- Function: holds the front of a drone's battery and camera tray under its body.
- Datum: the tray's upper face, z up. The body plate's underside is at z 39. Both sheets are 2 mm thick.
- Both have 3.2 mm holes at x ±15, on one line across the craft.
- Under the body plate a screw head, 5.7 mm across and 1.65 high, stands at x 0, centred 1 mm ahead of that line.
- The 0.6 kg camera unit hangs from the tray, centred 23 mm behind that line. The next support is 92 mm behind the line.
- In a hard landing the unit pulls with about ten times its weight.
- Keep clear from 15 mm behind the hole line, where leads come down. Ahead, the tray ends 9 mm from the line.
- Weight matters, since this sits at the far front.
- 150 a year.

The camera unit's weight splits between this support and the next one, and 69/92, or three quarters, comes here. At ten times its weight that is about 45 N, which two M3 screws hold easily. So the piece is shaped by stiffness and weight.

Two separate posts would let the tray sway sideways. I join them with a thin front web and get a channel: 40 wide, 12 deep and 39 high, with a 2.2 mm web and two legs 10 mm wide. The 20 mm channel between them takes out about two fifths of the block and leaves some 30 g. It also makes room for the screw head under the body plate, which clears the web by 0.45 mm, so the web must not grow thicker backward.

Each leg has an M3 thread at both ends, 9 deep and central in its width. Screws come from above through the body plate and from below through the tray.

At 150 a year it is milled from 6061: the channel from the back, the front faced, the threads in a jig.

The part in CadQuery (millimetres):

```python
"""Nose hanger. Its origin lies under the middle of its front face."""

import cadquery as cq

SIDES = (1, -1)


def both(points):
    """Each point and its twin on the left side."""
    return [(side * p[0], *p[1:]) for p in points for side in (SIDES if p[0] else (1,))]


TAP_DEPTH = 9
PLATE = 2
PLATE_GAP = 32
TOP_Z = 275
ARM_Z = TOP_Z - PLATE - PLATE_GAP / 2
FLOOR_Z = ARM_Z - PLATE_GAP / 2  # upper face of the lower plate
BELLY_Z = FLOOR_Z - PLATE
NOSE_Y = -127.5
TRAY_Z = 198
HANG = BELLY_Z - TRAY_Z - PLATE
NOSE_HANGER, NOSE_HANGER_WEB, NOSE_HANGER_CHANNEL = (40, 12), 2.2, 20
NOSE_HANGER_SCREWS = both([(15, -121)])

wide, deep = NOSE_HANGER
hanger = cq.Workplane("XY").box(wide, deep, HANG, centered=(True, False, False))
hanger = hanger.cut(
    cq.Workplane("XY", origin=(0, NOSE_HANGER_WEB, 0))
    .box(NOSE_HANGER_CHANNEL, deep, HANG, centered=(True, False, False))
)
for z in (0, HANG):
    hanger = hanger.cut(
        cq.Workplane("XY", origin=(0, -NOSE_Y, z))
        .pushPoints(NOSE_HANGER_SCREWS)
        .circle(3 / 2)
        .extrude(TAP_DEPTH, both=True)
    )

result = hanger
```
